- Keeps a mains circuit board from touching, or sparking to, the earthed steel tray that it is screwed into.
- Datum: tray centre x 0, tray underside z 0, unit's front face y 0.
- Tray: floor top z 0.91, walls inside x ±36.18, inside bend radius 0.91; floor from y 66.2. An end wall stands at y 329.1, above z 8.
- Board: underside z 5, edges x ±34, from y 68 out past the tray's rear end at y 328.9. Solder ends hang 1.4 mm below it and carry up to 390 V.
- Eight standoffs, 5.4 mm in diameter, at (x, y): (±29, 73), (29, 141), (−29, 168), (29, 231), (−8, 232), (±29, 321).
- A cable sleeve, 3.8 mm in diameter, lies on this part under the board's right edge.
- The lid's flanges reach down inside the walls to z 28.5.
- On the left a choke and a capacitor, both mains parts, reach x −33.5 and stand up to z 37.6. Beside them a flap of the lid's own liner hangs down to z 25, inside this part.
- Rule: 3 mm of air from mains parts to earthed metal, or a solid barrier. Test voltage 1.5 kV AC; air 65 °C; flame class V-0.
- 100,000 needed yearly.

The board's edges are 2.2 mm from the walls and its solder ends 2.7 mm from the floor, less than the 3 mm of air asked for. A solid sheet has to line the floor and both walls.

The cable sleeve limits its thickness: 5 − 0.91 − 3.8 leaves 0.29 mm under the board. I take 0.25 mm polycarbonate, V-0. At roughly 30 kV/mm it should stand over 7 kV, far above the test voltage.

It is a U, folded twice. The inside radius of 1 mm makes 1.25 mm outside, so it does not climb on the tray's 0.91 mm bend. The sides rise to z 28, half a millimetre below the lid's flanges, which therefore cannot catch it. On the left the flap of the lid's liner laps 3 mm over this part's side and shields the tall parts above. This part runs from y 66.5 to 328, 1.1 mm short of the end wall. A steel-rule die cuts to about ±0.25 mm and the holes let the sheet slide 0.3 mm, so the rear end can lie 0.55 mm further back. At y 329, only 0.1 mm short, its sides could butt against that wall; at y 328 at least 0.5 mm stays free. No mains solder end is near there.

The standoff holes are 6 mm, 0.3 mm clear all round, and leave about 3 mm of flat web to the folds. A steel-rule die cuts outline and holes in one stroke, without moulds.

The model, in OpenSCAD:

```openscad
// Insulating liner.

$fn = 96;

WIDTH = 76;
T = 0.91; // the tray's steel sheet, and the inside radius of its bends
OUTER = WIDTH / 2; // half the unit's width
INNER = OUTER - T; // the tray's walls, outside
BAY = INNER - T; // the tray's walls, inside
SEAM = 66;
BOARD_Y = [68, 327];
STANDOFF_D = 5.4;
BOARD_SCREWS = [[-29, 73], [29, 73], [-29, 168], [29, 141], [-8, 232], [29, 231], [-29, 321], [29, 321]];
LINER = 0.25;
LINER_TOP = 28;
LINER_R = 1; // inside radius of the liner's bends
eps = 0.01;

// The bay's filling, inset from its walls and floor, with rounded lower edges.
// It runs past the ends and the top by over.
module block(inset, r, over = 0) {
    y = SEAM + 0.5;
    z = T + inset;
    end = BOARD_Y[1] + 1; // clear of the end wall
    half = BAY - inset;
    translate([0, end + over, 0])
        rotate([90, 0, 0])
            linear_extrude(end - y + 2 * over)
                hull() {
                    for (side = [-1, 1])
                        translate([side * (half - r), z + r])
                            circle(r);
                    translate([-half, z + r])
                        square([2 * half, LINER_TOP + over - z - r]);
                }
}

module liner() {
    difference() {
        block(0, LINER_R + LINER);
        block(LINER, LINER_R, eps);
    }
}

module holes() {
    for (p = BOARD_SCREWS)
        translate(p)
            cylinder(h = 2 * T, r = STANDOFF_D / 2 + 0.3);
}

difference() {
    liner();
    holes();
}
```
